Fitters slide a robot's lithium battery out through its tail, and this cover closes that opening. The opening is 324 mm wide and reaches from the bumper's top, 55 mm above the floor, to 248 mm, with 10 mm radii at its upper corners. The tail's surface around it leans in 9° and is bowed to a radius of about 650 mm, and the cover should continue it. Behind lie four M5 nuts, about 149 mm off the centreline and 132 mm apart up the slope, centred on the opening's height, on strips that also back the cover's two upright edges. A charging block, 90 × 38 mm and centred 100 mm above the floor, must stay reachable from outside. The battery is held by other parts. We build 1,000 robots a year.

The cover carries no load, but it sits next to a lithium battery, so it is made of flame-retardant ABS. The surface is a shallow curve without undercuts. Thermoforming suits that and needs only a cheap one-sided tool; outline and openings are then routed.

The hatch stands 1 mm inside the opening all round, which makes it 322 mm wide. That gap forms an even seam and lets the plastic grow. A 96 × 44 mm window with rounded corners leaves 3 mm around the charging block.

Four 7.2 mm holes match the nuts. They are wide enough for metal sleeves around the M5 screws, so that tightening doesn't crush the 2.7 mm wall. The strips behind carry the two upright edges. The upper and lower edges run unbacked for about 280 mm between them: the bow stiffens them, but a firm push still bends them in. As the cover carries no load, it does without a flange of its own.

The model, in CadQuery:

```python
"""Battery hatch."""

import math
import cadquery as cq


def tan(angle):
    return math.tan(math.radians(angle))


def sin(angle):
    return math.sin(math.radians(angle))


def cos(angle):
    return math.cos(math.radians(angle))


SIDES = (1, -1)
WIDTH, LENGTH, CLEARANCE, HOOD_TOP = 680, 890, 22, 289
SIDE_LEAN, END_LEAN = 3, 9
END_R, CORNER_R = 650, 110  # the rear is bowed like the nose
CROWN = 28  # height of the blend into the top
WALL, SEAM = 2.7, 1  # the wall that the sheet thins to
SKIRT_TOP = 55
PORT_W, PORT_H, PORT_Z = 96, 44, 100  # opening for the charging contacts
HATCH_W, HATCH_Z, HATCH_R = 324, (SKIRT_TOP, 248), 10  # the battery slides out through this opening
STRIP_X = 159
STRIP_NUTS = [(-9, -66), (-9, 66)]
HATCH_SCREW_HOLE = 7.2


def plan_sizes(z, inset=0.0):
    """Half width, half length, corner radius and end radius of the leaning wall at a height."""
    rise = z - CLEARANCE
    return WIDTH / 2 - rise * tan(SIDE_LEAN) - inset, LENGTH / 2 - rise * tan(END_LEAN) - inset / cos(END_LEAN), CORNER_R - inset, END_R - inset


def corner_centre(half_w, half_l, corner, end):
    return half_w - corner, half_l - end + math.sqrt((end - corner) ** 2 - (half_w - corner) ** 2)


def plan(z, inset=0.0):
    """The body from above: straight flanks, bowed ends, round corners."""
    half_w, half_l, corner, end = plan_sizes(z, inset)
    cx, cy = corner_centre(half_w, half_l, corner, end)
    tx, ty = cx * end / (end - corner), half_l - end + (cy - half_l + end) * end / (end - corner)
    half_turn = math.atan2(ty - cy, tx - cx) / 2
    mx, my = cx + corner * math.cos(half_turn), cy + corner * math.sin(half_turn)
    return (
        cq.Workplane("XY", origin=(0, 0, z))
        .moveTo(half_w, -cy)
        .lineTo(half_w, cy)
        .threePointArc((mx, my), (tx, ty))
        .threePointArc((0, half_l), (-tx, ty))
        .threePointArc((-mx, my), (-half_w, cy))
        .lineTo(-half_w, -cy)
        .threePointArc((-mx, -my), (-tx, -ty))
        .threePointArc((0, -half_l), (tx, -ty))
        .threePointArc((mx, -my), (half_w, -cy))
        .close()
        .val()
    )


def skin(inset=0.0, bottom=CLEARANCE):
    """The body up to the crown as one solid, or the room that lies an inset inside it."""
    knee = HOOD_TOP - CROWN
    return cq.Workplane(obj=cq.Solid.makeLoft([plan(bottom, inset), plan(knee, inset)], True))


def nose_y(x, z, inset=0.0):
    """Where the bowed nose lies."""
    _, half_l, _, end = plan_sizes(z, inset)
    return -(half_l - end + math.sqrt(end**2 - x**2))


def strip_plane(side):
    """A plane on the rear skin over a nut strip, which runs straight up the leaning wall; its x points outward."""
    x, z = side * STRIP_X, sum(HATCH_Z) / 2
    across = math.sqrt(END_R**2 - x**2)
    out = cq.Vector(x, across, across * tan(END_LEAN)).normalized()
    x_dir = out.cross(cq.Vector(0, -sin(END_LEAN), cos(END_LEAN))) * side
    return cq.Plane(origin=(x, -nose_y(x, z), z), xDir=x_dir, normal=out)


REAR = cq.Workplane("XZ", origin=(0, LENGTH / 2 + 5, 0))

# The opening runs down to the bumper
opening = (
    REAR.center(0, sum(HATCH_Z) / 2)
    .rect(HATCH_W - 2 * SEAM, HATCH_Z[1] - HATCH_Z[0] - 2 * SEAM)
    .extrude(150)
    .edges("|Y and >Z")
    .fillet(HATCH_R - SEAM)
)
port = (
    cq.Workplane("XZ", origin=(0, LENGTH / 2 + 5, PORT_Z))
    .rect(PORT_W, PORT_H)
    .extrude(150)
    .edges("|Y")
    .fillet(8)
)

hatch = skin().cut(skin(WALL, 0)).intersect(opening).cut(port)
for side in SIDES:
    screw_holes = (
        cq.Workplane(strip_plane(side))
        .workplane(offset=2)
        .pushPoints(STRIP_NUTS)
        .circle(HATCH_SCREW_HOLE / 2)
        .extrude(-8)
    )
    hatch = hatch.cut(screw_holes)

result = hatch
```
